Design the body of a tilting, lit mirror head. Origin: middle of the level tilt axis.

- Pivots: 6 mm studs. Steel barrels, 11 mm across, face each other 102.1 mm either side; a 7 mm arm drops from each, 124 mm from the middle. A 1.6 mm nylon washer, 12 mm across, bears on each face of your wall, at 457 N.
- Side mirrors: upright hinge axes 118.5 mm either side, 33.0 mm forward on the right and 21.4 mm on the left. Each mirror has three 15 mm knuckles at 30.6 mm pitch, 8 mm thick. The pin is a coiled spring, 4.3 mm free, and must rub in your part. Each pair pulls with 1.0 N m and must stop near straight.
- Folded mirrors lie 14.1 mm forward.
- Inside: four AA cells (14.5 x 50.5 mm) between 0.4 mm contact plates, changed from behind through a door with two 10 mm tabs at its foot, 15 mm either side, and a 10 mm latch at its top; an LED board, 161 mm bore, 186 mm outside; an opal ring, 194.4 mm outside, with four 2.9 mm screws on a 66 mm radius, its flange 6 mm forward.

20,000 a year; dressing table, damp air.

One ABS moulding holds all these positions to each other. It is a dish 200 mm across and 24 mm deep with 2 mm walls.

At the pivots the wall becomes flat and 3 mm thick, so the washers bear evenly. Two 15 mm lugs a side fit between the mirror's knuckles with 0.3 mm at each end. The pin bears on their tight bores, whose middles are 22.6 mm apart, so 1.0 N m loads each with about 44 N. Gussets take this down the side of the dish. Lugs and gussets are hollow from behind to keep the walls even.

The pin bores finish at 4.0 mm and are tight for 7 mm in each lug, then open to clear the pin. They are moulded small and reamed with the mirror's knuckles, because friction needs matching bores. Shelves beside the lugs stop the mirrors near straight.

The battery bay, 61 x 69 mm, opens at the back and has moulded slots for contacts. Four bosses take the screws, a low ring centres the LED board, and a 0.6 mm rest meets the folded mirrors.

The part in FreeCAD (millimetres):

```python
"""Housing: x along the tilt axis, y up, z toward the user. The tilt axis, and the brief's origin with it, lies at z = 1.5."""

import math
import FreeCAD as App
import Part
from FreeCAD import Vector

DRAFT, RIB_DRAFT = 1, 0.5
WALL = 2  # moulded walls
PILOT_D = 2.3
BOSS_D = 6
SEAT_IN, SEAT_OUT, SEAT_W, PIVOT_HOLE = 97.5, 100.5, 17, 6.2  # flat wall between the washers
NYLON_D = 12
HEAD_R, BACK, FACE, STACK_GAP, PIVOT_Z = 100, -9, 15, 0.6, 1.5
EAR_X, EAR_T, LUG_W, LUG_L = 116, 6.5, 8.2, 15
SHELF, SHELF_GAP = 8.5, 0.2  # an open wing stops on a shelf beside each lug
GUSSET_R, GUSSET_Z = 124, -6  # the lugs' walls run down the side of the housing
RING_IN = 80.5
SCREW_R = 66
FLANGE_Z = 7.5
CELL_L = 50.3
CELL_PITCH = 15
BAY_W, BAY_H, BAY_Y, BAY_FLOOR, BAY_WALL = 61, 69, 4, 7.8, 1.6
CONTACT_X = 28.7
CONTACT_T = 0.4
STEM_W = 2
RAIL_W = 5
RAIL_T = 1.2
TAG_W = 4
DOOR_TAB_X = 15
CATCH_W = 10
TAB_PLAY = 0.2
SCOOP_W = 18
SCOOP_L = 10
CELL_YS = [(k - 1.5) * CELL_PITCH for k in range(4)]
BAY_LOW, BAY_HIGH, INSIDE = BAY_Y - BAY_H / 2, BAY_Y + BAY_H / 2, BACK + WALL
SILL = INSIDE + WALL
WING_T = 5.5
KNUCKLE_PITCH = 15.3
KNUCKLE_L = 15
KNUCKLE_R = 4
ROOT_X = 118.5
LEAF_GAP = 0.3  # between closed wings, so that they meet far from their hinge
PIN_D = 4
FREE_BORE = 4.4
ROOT_GRIP = 7
HINGE_L = 4 * KNUCKLE_PITCH + KNUCKLE_L
TWO = (-KNUCKLE_PITCH, KNUCKLE_PITCH)
TIP_Z = WING_T + LEAF_GAP / 2  # from a tray's back to the hinge between the two wings of a pair
LEFT_Z = FACE + STACK_GAP + TIP_Z  # middle of the closed pair
RIGHT_Z = LEFT_Z + 2 * TIP_Z + LEAF_GAP
LUGS = [(-ROOT_X, LEFT_Z + TIP_Z - KNUCKLE_R), (ROOT_X, RIGHT_Z + TIP_Z - KNUCKLE_R)]
X_AXIS, Y_AXIS, Z_AXIS = Vector(1, 0, 0), Vector(0, 1, 0), Vector(0, 0, 1)


def block(x, y, z, size):
    """A box centred on x, y that stands on z."""
    return Part.makeBox(*size, Vector(x - size[0] / 2, y - size[1] / 2, z))


def wedge(z, amount, size, end):
    """Joins a rectangle at z to the end rectangle, that amount above or below it."""
    (x1, y1), (x2, y2) = (size, end) if amount > 0 else (end, size)
    low, high = sorted((z, z + amount))
    solid = Part.makeWedge(
        -x1 / 2, low, -y1 / 2, -y2 / 2, -x2 / 2,
        x1 / 2, high, y1 / 2, y2 / 2, x2 / 2,
    )
    return solid.rotated(Vector(), X_AXIS, 90)  # a wedge narrows along its y


def tapered(z, amount, size, places=((0, 0),), angle=DRAFT):
    """Extrudes rectangles up or down from z, narrowing by the draft angle."""
    inset = abs(amount) * math.tan(math.radians(angle))
    solid = wedge(z, amount, size, (size[0] - 2 * inset, size[1] - 2 * inset))
    return Part.makeCompound([solid.translated(Vector(x, y, 0)) for x, y in places])


def rounded(z, amount, size, radius, y, angle=DRAFT):
    """Extrudes a round-cornered rectangle up from z, narrowing by the draft angle."""
    inset = amount * math.tan(math.radians(angle))
    width, length = size
    a, b = width / 2 - radius, length / 2 - radius
    across = wedge(z, amount, (width, 2 * b), (width - 2 * inset, 2 * b))
    parts = [wedge(z, amount, (2 * a, length), (2 * a, length - 2 * inset))]
    for k, (cx, cy) in enumerate([(a, b), (-a, b), (-a, -b), (a, -b)]):
        corner = Part.makeCone(radius, radius - inset, amount, Vector(), Z_AXIS, 90)
        parts.append(corner.rotated(Vector(), Z_AXIS, 90 * k).translated(Vector(cx, cy, z)))
    return across.multiFuse(parts).removeSplitter().translated(Vector(0, y, 0))


def turned(points):
    """An (r, z) outline revolved about z."""
    outline = [Vector(r, 0, z) for r, z in points]
    return Part.Face(Part.makePolygon(outline + outline[:1])).revolve(Vector(), Z_AXIS, 360)


def edges_at(shape, z):
    """Edges whose middle lies at height z."""
    return [e for e in shape.Edges if abs(e.CenterOfMass.z - z) < 1e-4]


def knuckles(x, z, ys, foot, size, angle=DRAFT):
    """Round-topped posts about the hinge axis at x, z."""
    top = z + KNUCKLE_R - 0.1
    posts = []
    for post in tapered(foot, top - foot, size, [(x, y) for y in ys], angle).Solids:
        edges = [e for e in edges_at(post, top) if abs(e.tangentAt(e.FirstParameter).y) > 0.99]
        posts.append(post.makeFillet(KNUCKLE_R - 0.2, edges))
    return Part.makeCompound(posts)


def tight(ys, grip):
    """How far from a hinge's middle the bore is tight, for that grip in the outermost of these knuckles."""
    return ys[-1] - KNUCKLE_L / 2 + grip


def bore(x, z, y, d):
    """Pin hole from both ends of a hinge: tight at d as far as y, then clear of the pin."""
    end = y + HINGE_L / 2
    half = [(d / 2, y), (FREE_BORE / 2, y + 0.5), (FREE_BORE / 2 + 0.4, end), (0, end)]
    outline = half + [(r, -h) for r, h in reversed(half)]
    points = [Vector(x + r, h, z) for r, h in outline]
    return Part.Face(Part.makePolygon(points + points[:1])).revolve(Vector(x, 0, z), Y_AXIS, 360)


def shelves(x, z, foot, wall=0):
    """The two shelves outside the root hinge at x, z; with a wall, their hollows."""
    return tapered(
        foot,
        z - KNUCKLE_R - SHELF_GAP - wall - foot,
        (SHELF - wall, LUG_L - 2 * wall),
        [(x + math.copysign(SHELF - wall, x) / 2, y) for y in TWO],
        RIB_DRAFT,
    )


def ear_pockets():
    """Hollows behind the two ears, between the gussets, and up into the four lugs and their shelves."""
    lug, edge = LUG_L - 2 * WALL, EAR_X - WALL
    inner, outer = KNUCKLE_PITCH - LUG_L / 2, KNUCKLE_PITCH + LUG_L / 2
    side = HINGE_L / 2 - WALL
    pockets = tapered(FACE - EAR_T, EAR_T - WALL, (2 * edge, 2 * inner), angle=RIB_DRAFT)
    pockets = pockets.fuse(
        tapered(
            FACE - EAR_T,
            EAR_T - WALL,
            (2 * edge, side - outer),
            [(0, -(side + outer) / 2), (0, (side + outer) / 2)],
            RIB_DRAFT,
        )
    )
    pockets = pockets.fuse(
        tapered(
            GUSSET_Z,
            FACE - WALL - GUSSET_Z,
            (2 * (ROOT_X + SHELF - WALL), lug),
            [(0, y) for y in TWO],
            RIB_DRAFT,
        )
    )
    for x, z in LUGS:
        pockets = pockets.fuse(
            tapered(
                FACE - EAR_T,
                z - KNUCKLE_R - FACE + EAR_T,
                (LUG_W - 2 * WALL, lug),
                [(x, y) for y in TWO],
                RIB_DRAFT,
            )
        ).fuse(shelves(x, z, FACE - EAR_T, WALL))
    return pockets


def bay_block(wall=0):
    """The room of the battery bay; with a wall, its outside."""
    return rounded(BACK, BAY_FLOOR + wall - BACK, (BAY_W + 2 * wall, BAY_H + 2 * wall), 1 + wall, BAY_Y)


def scoop():
    """Hollow in the back of the housing beside the door's latch."""
    return rounded(BACK, WALL, (SCOOP_W, 2 * SCOOP_L), 5, BAY_HIGH, 45)


def make_bay():
    """Battery bay with its contact slots, and windows for the door's tabs and latch."""
    end, rail = 2 * CELL_PITCH, CONTACT_X - CONTACT_T - RAIL_T
    stems = [(1, y) for y in (-end, 0, end)] + [(-1, y) for y in (-end, -CELL_PITCH, CELL_PITCH, end)]
    bay = (
        bay_block(BAY_WALL)
        # floor of the scoop, and the latch's sill
        .fuse(rounded(INSIDE, WALL, (SCOOP_W + WALL, 2 * SCOOP_L + WALL), 6, BAY_HIGH, 45))
        .cut(bay_block())
    )
    rail_x = rail + RAIL_T / 2
    for size, places in (
        # a tee between each two contacts
        ((RAIL_T, RAIL_W), [(side * rail_x, y) for side, y in stems if y != -end]),
        ((RAIL_T, RAIL_W / 2), [(side * rail_x, -end + 0.25 * RAIL_W) for side in (1, -1)]),
        ((4, STEM_W), [(side * (rail + 2), y) for side, y in stems]),
        # pads behind the contacts
        ((2, STEM_W), [(side * (CONTACT_X + 1), y) for side in (1, -1) for y in CELL_YS]),
        # keeps the cells off the latch
        ((BAY_W + 1, BAY_WALL), [(0, end + BAY_WALL / 2)]),
    ):
        bay = bay.fuse(tapered(BAY_FLOOR, INSIDE - BAY_FLOOR, size, places, RIB_DRAFT))
    for y in (-CELL_PITCH, 0, CELL_PITCH):
        bay = bay.fuse(block(0, y, BAY_FLOOR - 3, (CELL_L - 10, RAIL_T, 3)))
    for places, sill in (
        ([(DOOR_TAB_X, BAY_LOW - 1), (-DOOR_TAB_X, BAY_LOW - 1)], INSIDE - TAB_PLAY),
        ([(0, BAY_HIGH + 1)], SILL),
    ):
        bay = bay.cut(tapered(BAY_FLOOR + BAY_WALL, sill - BAY_FLOOR - BAY_WALL, (CATCH_W + 1.5, 4), places))
    for y in CELL_YS[::3]:
        bay = bay.cut(block(0.75 - CONTACT_X, y, BAY_FLOOR, (1.5, TAG_W + 1, BAY_WALL)))
    return bay.removeSplitter()


def ring(bore, outside, height):
    return turned([(bore / 2, 0), (outside / 2, 0), (outside / 2, height), (bore / 2, height)])


heel = HEAD_R - 0.45  # the rim's draft

# feet of the lugs
housing = tapered(FACE, GUSSET_Z - FACE, (2 * (ROOT_X + SHELF), LUG_L), [(0, y) for y in TWO], RIB_DRAFT)
housing = housing.common(
    turned([(0, GUSSET_Z), (HEAD_R - 1, GUSSET_Z), (GUSSET_R, FACE - EAR_T - 1), (GUSSET_R + EAR_T, FACE), (0, FACE)])
)

# ears
housing = housing.fuse(tapered(FACE, -EAR_T, (2 * EAR_X, HINGE_L), angle=RIB_DRAFT))
for x, z in LUGS:
    housing = housing.fuse(knuckles(x, z, TWO, FACE, (LUG_W, LUG_L), RIB_DRAFT)).fuse(shelves(x, z, FACE))
housing = housing.cut(ear_pockets())
for x, z in LUGS:
    housing = housing.cut(bore(x, z, tight(TWO, ROOT_GRIP), PIN_D))
housing = housing.removeSplitter()

drum = Part.makeCone(heel, HEAD_R, FACE - BACK, Vector(0, 0, BACK))
room = Part.makeCone(heel - WALL, HEAD_R - WALL, FACE - INSIDE, Vector(0, 0, INSIDE))
housing = housing.fuse(drum.makeFillet(3, edges_at(drum, BACK)))
housing = housing.cut(room.makeFillet(1, edges_at(room, INSIDE)))

# flat seats for the friction washers
for side in (1, -1):
    housing = housing.fuse(
        block(
            side * ((SEAT_IN + HEAD_R) / 2 - 0.5),
            0,
            INSIDE,
            (HEAD_R - SEAT_IN - 1, SEAT_W, PIVOT_Z + NYLON_D / 2 + 0.5 - INSIDE),
        )
    ).fuse(
        block(
            side * ((SEAT_OUT + HEAD_R) / 2 - 0.75),
            0,
            GUSSET_Z,
            (SEAT_OUT - HEAD_R + 1.5, SEAT_W, FACE - 1 - GUSSET_Z),
        )
    )
housing = housing.cut(Part.makeCylinder(PIVOT_HOLE / 2, 2 * EAR_X, Vector(-EAR_X, 0, PIVOT_Z), X_AXIS))

housing = housing.cut(bay_block(BAY_WALL)).fuse(make_bay()).removeSplitter().cut(scoop())

for k in range(4):
    angle = math.radians(45 + 90 * k)
    place = Vector(SCREW_R * math.cos(angle), SCREW_R * math.sin(angle), INSIDE)
    boss = Part.makeCone(BOSS_D / 2 + 0.15, BOSS_D / 2, FLANGE_Z - INSIDE, place)
    pilot = Part.makeCone(PILOT_D / 2 - 0.13, PILOT_D / 2, FLANGE_Z - INSIDE, place)
    housing = housing.fuse(boss).cut(pilot)

# centres the LED ring
housing = housing.fuse(ring(2 * RING_IN - 3.4, 2 * RING_IN - 1, 1).translated(Vector(0, 0, INSIDE)))

# rest for the closed wings
housing = housing.fuse(Part.makeCylinder(2, STACK_GAP, Vector(HEAD_R + 2, 0, FACE)))

result = housing.removeSplitter()
Part.show(result)
```
